The owner switches a drone battery on with this key. It sits in the battery's lid and works a small switch on the board below.

Heights from the top of the switch's 2 mm plunger, at rest: the lid has a square opening of 10.2 mm, with corners rounded by 1.8 mm. The lower face round that opening is at 3.5 mm, and the lid's outer surface at about 5.9 mm. Under the lid there is free room 14 mm across.

The switch needs 4 N, and its own dome pushes back. Allow the key 0.3 mm of travel. The key goes in from inside before the lid is closed, and must never fall out or hold the switch down. A flat object lying on the battery must not switch it on. The housing is flame-retardant, and so must this be. 20,000 a year.

To keep flat objects from pressing it, the top ends at 5.4 mm, about half a millimetre below the lid's surface. A finger still reaches in, because the key is 9.8 mm square. That leaves 0.2 mm all round in the opening.

A flange 11.8 mm square and 1.2 mm thick keeps it in, with 0.8 mm of overlap on each side. The flange lies 0.3 mm below its seat. The key therefore rests on the switch's dome alone, and the lid cannot press it down on the switch.

A central stem, 2.2 mm at its root and slightly tapered, reaches down to the plunger and passes on the 4 N. Round it the key is hollow, with walls of 1.2 mm, which keeps sink marks off the rest of the visible face. Over the stem itself, which is nearly twice as thick as the 1.2 mm top, a shallow sink mark must be expected. A fine spark-eroded texture on the top makes it hard to see.

It is injection moulded in flame-retardant PC-ABS V0. The mould parts at the flange, and every face draws straight out.

The model, in CadQuery:

```python
"""Power button. z points up, out of the lid; the top of the plunger at rest, from which the brief counts its heights, is at z = 54.9."""

from math import radians, tan
import cadquery as cq

DRAFT = 1.0
BOARD_T = 1.0
BUTTON = 10.2
BUTTON_SEAT_Z = 58.4
BUTTON_FREE = 0.3
BUTTON_TOP = 60.3
PACK_BOARD_Z = 51.4


def slope(angle):
    return tan(radians(angle))


def square(half, r):
    return cq.Sketch().rect(2 * half, 2 * half).vertices().fillet(r)


def drafted(sketch, z0, z1, draft=DRAFT):
    """An upright block from z0 up to z1 that narrows toward z1; it has the outline's size at z0."""
    return cq.Workplane("XY", origin=(0, 0, z0)).placeSketch(sketch).extrude(z1 - z0, taper=draft)


def turned(profile):
    """A solid of revolution about z through (radius, z)."""
    return cq.Workplane("XZ").polyline(profile).close().revolve(360, (0, 0), (0, 1))


def peg(d, z0, z1, draft=DRAFT):
    """A boss, d across at z0, that narrows toward z1."""
    return turned([(0, z0), (d / 2, z0), (d / 2 - abs(z1 - z0) * slope(draft), z1), (0, z1)])


SWITCH_H = (1.8, 2.5)

half, foot = BUTTON / 2 - 0.2, PACK_BOARD_Z + BOARD_T + SWITCH_H[1]

result = (
    drafted(square(half, 1.6), BUTTON_SEAT_Z - 0.5, BUTTON_TOP)
    .union(drafted(square(half + 1, 2.4), BUTTON_SEAT_Z - BUTTON_FREE - 1.2, BUTTON_SEAT_Z - BUTTON_FREE))
    .cut(drafted(square(half - 1.2, 0.8), BUTTON_SEAT_Z - 2, BUTTON_TOP - 1.2))
    .union(peg(2.2, BUTTON_TOP - 0.7, foot))
)
```
